Belts on an engine pulley run close to a fan's steel wall at up to 17 m/s, and need a removable cover over the pulley's top and outer side. Take the point where the shaft's axis meets the wall as datum. Belts reach 48 mm round the axis, which moves 14 mm inward and 24 mm outward for tensioning. The engine's face, a disc of 60 mm radius, stands 132 mm from the wall. The crankcase behind it stands 138 mm off and reaches 88 mm outward and 85 mm up, where its corner is rounded to 40 mm; lower than 85 mm below the axis it reaches only 75 mm outward. The wall has M6 threads 112 mm up, at 48 mm inward and 22 mm outward. A fixed inner cover ends 78 mm inward with its top 88 mm up. The base sheet lies 150 mm down. A hood panel, 10 mm off the wall, ends 92 mm up; it swings away with the hood. A bolt head on the wall, 4 mm high, sits 216 mm up and 1 mm outward. A broken belt strikes with about 10 J. The cover comes off upward for belt changes. 300 a year.

Wall, base and inner cover already close three sides, and the engine most of a fourth, so the cover itself needs only a roof, an outer side and a tab at the roof's front edge. That is one sheet of 1.5 mm DC01, laser-cut and bent three times: a lip up against the wall, and the side and the tab down.

The roof's underside lies 88 mm above the axis, so it rests on the inner cover and laps it by 12 mm. Its top stays 2.5 mm below the hood panel. The roof reaches the engine's face, 132 mm from the wall.

The side's inner face stands 85.5 mm outward. With the engine at the outer end of its travel, the belts come to 72 mm, which leaves 13 mm. The side ends 8 mm above the base.

Outward of the axis, roof and side alone leave two openings between the cover and the crankcase. The one low down at the side is 12 mm wide, and wider with the engine further inward; the one at the crankcase's rounded upper corner is 14 mm wide. Fingers that enter them find the turning pulley about 80 mm away, where 120 mm is the least. The tab closes the upper one. It is folded down from 30 to 82 mm outward and ends 63 mm above the axis, 3 mm clear of the engine's face.

A tab at the lower one would catch on the engine's face as the cover is lifted. So the base's designer is asked for an upright 2 mm plate there: 133 mm from the wall, from 40 to 84 mm outward, and 85 mm high. The cover's side passes it with 1.5 mm to spare. Until the base has this plate, the lower opening is a danger, and the machine must not run.

With tab and plate, and the engine at its middle place or further outward, the cover stands 6 mm off the crankcase at the side and 7 mm where the roof meets its flat top. Such slots need 10 and 20 mm to the belts, which stay at least 13 and 40 mm away. The engine goes inward only for laying belts on, with the cover off.

Two more openings lie inward of the axis, beside the inner cover's end. The crankcase's upper corner is rounded there too, and low down it reaches only 55 mm inward. With the engine at its middle place they are 10 mm wide above and 23 mm below, and wider with it further outward. A belt runs about 40 and 15 mm behind them, far too near for fingers. Neither tab nor plate closes them, so the inner cover's designer is asked to. Until both are closed, the machine must not run either.

The lip has two 6.6 mm holes for M6 bolts. With these out and the hood open, nothing hooks under the belts. The cover is drawn 4.5 mm off the wall, to pass the bolt head above it, and lifts away; its tab then still clears the crankcase by 1.5 mm.

The part in build123d (millimetres):

```python
"""Right belt cover, over the engine's pulley. With the hood open, it is drawn 4.5 mm off the wall and lifted out.

x points outward, y away from the wall, z up. The origin lies on the wall, 148 mm inward of the shaft's axis and 88 mm above it.
"""

import math
from build123d import *

CLEAR = {3: 3.4, 4: 4.5, 5: 5.5, 6: 6.6, 8: 9, 10: 11, 12: 13, 16: 17}  # clearance holes, ISO 273
BASE_Z = 428
WALL_Y = -10
COVER_Z = 666
COVER_T = 1.5
COVER_RIGHT = 235
COVER_FRONT = 122
COVER_BOLTS = ((-170, 690), (100, 690), (170, 690))
BRIDGE_RIGHT = 70
BRIDGE_LAP = 12
COVER_GAP = 8
COVER_TAB = (178, 230, -25)  # left and right end of the roof's tab, and its lower edge
LOW = (Align.CENTER, Align.CENTER, Align.MIN)
WAYS = {"+x": ((0, 1, 0), (1, 0, 0)), "-x": ((0, -1, 0), (-1, 0, 0)), "+y": ((-1, 0, 0), (0, 1, 0)), "-y": ((1, 0, 0), (0, -1, 0)), "+z": ((1, 0, 0), (0, 0, 1)), "-z": ((1, 0, 0), (0, 0, -1))}


def place(x=0, y=0, z=0, way="+z", turn=0):
    """A place whose z points the given way, turned about it; on a level axis its y points up."""
    return Plane((x, y, z), *WAYS[way]).location * Rot(0, 0, turn)


def outline(*corners):
    """A flat shape through corners (x, y), or (x, y, radius) where they are rounded."""
    with BuildSketch() as shape:
        Polygon(*[c[:2] for c in corners], align=None)
        for x, y, radius in [c for c in corners if len(c) == 3]:
            fillet(shape.vertices().sort_by_distance((x, y, 0))[0], radius)
    return shape.sketch


COVER_L = COVER_FRONT - WALL_Y
COVER_LOW = BASE_Z + COVER_GAP - COVER_Z


def wall_lip(left, right, under, bolts):
    """It is folded up from a roof whose underside lies at that height."""
    t, top = COVER_T, bolts[0][1] - COVER_Z + 14
    with BuildPart() as lip:
        extrude(Plane.YZ.offset(left) * outline((0, under, 2 * t), (3 * t, under), (3 * t, under + t), (t, under + t, t), (t, top), (0, top)), right - left, dir=(1, 0, 0))
        with Locations(*[place(x, 0, z - COVER_Z, "+y") for x, z in bolts]):
            Cylinder(CLEAR[6] / 2, t, align=LOW, mode=Mode.SUBTRACT)
    return lip.part


def roof_and_side(inner, outer, length):
    t, way = COVER_T, math.copysign(COVER_T, outer)
    with BuildPart() as part:
        extrude(Plane.XZ.offset(-2.5 * t) * outline((inner, 0), (outer - way, 0, t), (outer - way, COVER_LOW), (outer, COVER_LOW), (outer, t, 2 * t), (inner, t)), length - 2.5 * t, dir=(0, 1, 0))
    return part.part


left = BRIDGE_RIGHT - BRIDGE_LAP
t, (tab_left, tab_right, tab_low) = COVER_T, COVER_TAB
with BuildPart() as cover:
    add(roof_and_side(left, COVER_RIGHT, COVER_L))
    add(wall_lip(left + 8, COVER_RIGHT - 8, 0, COVER_BOLTS[1:]))
    # The tab keeps fingers out at the crankcase's rounded corner; the roof is notched at both its ends, so that it folds
    with Locations(((tab_left + tab_right) / 2, COVER_L, 0)):
        Box(tab_right - tab_left + 2 * t, 5 * t, 4 * t, mode=Mode.SUBTRACT)
    extrude(Plane.YZ.offset(tab_left) * outline((COVER_L - 3 * t, 0), (COVER_L - t, 0, t), (COVER_L - t, tab_low), (COVER_L, tab_low), (COVER_L, t, 2 * t), (COVER_L - 3 * t, t)), tab_right - tab_left, dir=(1, 0, 0))

result = cover.part
```
